A pail tray on a pump cart has to stand above a wheel, and this part holds it up from the frame.

Datum: the top of a 32 mm square frame tube that runs along y, with x = 0 on its centre line and y = 0 at the bolt nearer the tray. The tube takes two M8 bolts, at y 0 and y 36. The tray's flat underside is 109 mm above the tube. It takes four M6 screws, at x −32 and 50, y −144 and −80. The wheel's top is 78 mm above the tube's top, and the wheel begins at y −183.

The pail's 200 N acts at x −72, y −112. Resin drips on everything here. The tray must come off for cleaning. We need 200 a year.

A Z-shaped bracket joins the two levels with one piece of sheet and two folds: a foot on the tube, an upright web and a shelf under the tray. It is laser-cut from 5 mm S355, folded and powder-coated.

The foot is 80 mm long and takes both M8 bolts in 9 mm holes. The shelf reaches 135 mm the other way, under all four M6 screws, and stops short of the wheel.

The foot by its bend is the weakest place. The pail's 200 N acts about 94 mm from there, so 18.8 N·m on a section 68 mm wide and 5 mm thick. That gives 66 MPa, or about 76 with the twist from the pail's sideways offset, well below the 355 MPa yield.

The web widens upward from 68 to 117 mm, because the screws are spread wider than the tube. The folds have an inside radius of 5 mm, one thickness. That is tight, so the first pieces should be checked for cracks.

The model, in CadQuery:

```python
"""Tray bracket. A Z: its foot is bolted on the frame tube, its shelf under the tray.

x = 0 and z = 0 are the brief's, but y = 0 is the web's face toward the tray,
28 mm from the nearer bolt: add 28 to the brief's y.
"""

import cadquery as cq

TUBE = 32
BASE_TOP = 176
LEG_X = 337
TRAY_X = 265
TRAY_Y = -209
TRAY_Z = 285
STAND_Y, STAND_T, STAND_LEFT, STAND_RIGHT, STAND_FOOT, STAND_SHELF = -125, 5, -47, 70, 80, 135  # foot and shelf
STAND_BOLTS = [(0, -97), (0, -61)]  # on the frame tube, y from the cart's middle
TRAY_SCREWS = [(x, y) for x in (40, 122) for y in (-32, 32)]  # from the tray's middle
SHELF_SCREWS = [(TRAY_X - LEG_X + x, TRAY_Y - STAND_Y + y) for x, y in TRAY_SCREWS]
CLEAR = {4: 4.5, 5: 5.5, 6: 6.6, 8: 9, 10: 10.5, 12: 13}  # clearance holes

t, high = STAND_T, TRAY_Z - BASE_TOP
Near = cq.selectors.NearestToPointSelector

# the Z, with square folds of inside radius t
part = (
    cq.Workplane("YZ", origin=(STAND_LEFT, 0, 0))
    .polyline([
        (STAND_FOOT, 0), (0, 0), (0, high - t), (t - STAND_SHELF, high - t),
        (t - STAND_SHELF, high), (t, high), (t, t), (STAND_FOOT, t),
    ])
    .close()
    .extrude(STAND_RIGHT - STAND_LEFT)
    .edges(Near((0, 0, 0)) + Near((0, t, high)))
    .fillet(2 * t)
    .edges(Near((0, t, t)) + Near((0, 0, high - t)))
    .fillet(t)
)

# its outline from the front: a narrow foot, a wide shelf
outline = (
    cq.Workplane("XZ")
    .polyline([
        (STAND_LEFT, 0), (TUBE / 2 + t, 0), (TUBE / 2 + t, 2 * t),
        (STAND_RIGHT, high - 2 * t), (STAND_RIGHT, high), (STAND_LEFT, high),
    ])
    .close()
    .extrude(STAND_FOOT + STAND_SHELF, both=True)
)

result = (
    part.intersect(outline)
    .faces(">Z").workplane(origin=(0, -STAND_Y, 0))
    .pushPoints(STAND_BOLTS)
    .hole(CLEAR[8])
    .faces(">Z").workplane(origin=(0, 0, 0))
    .pushPoints(SHELF_SCREWS)
    .hole(CLEAR[6])
)
```
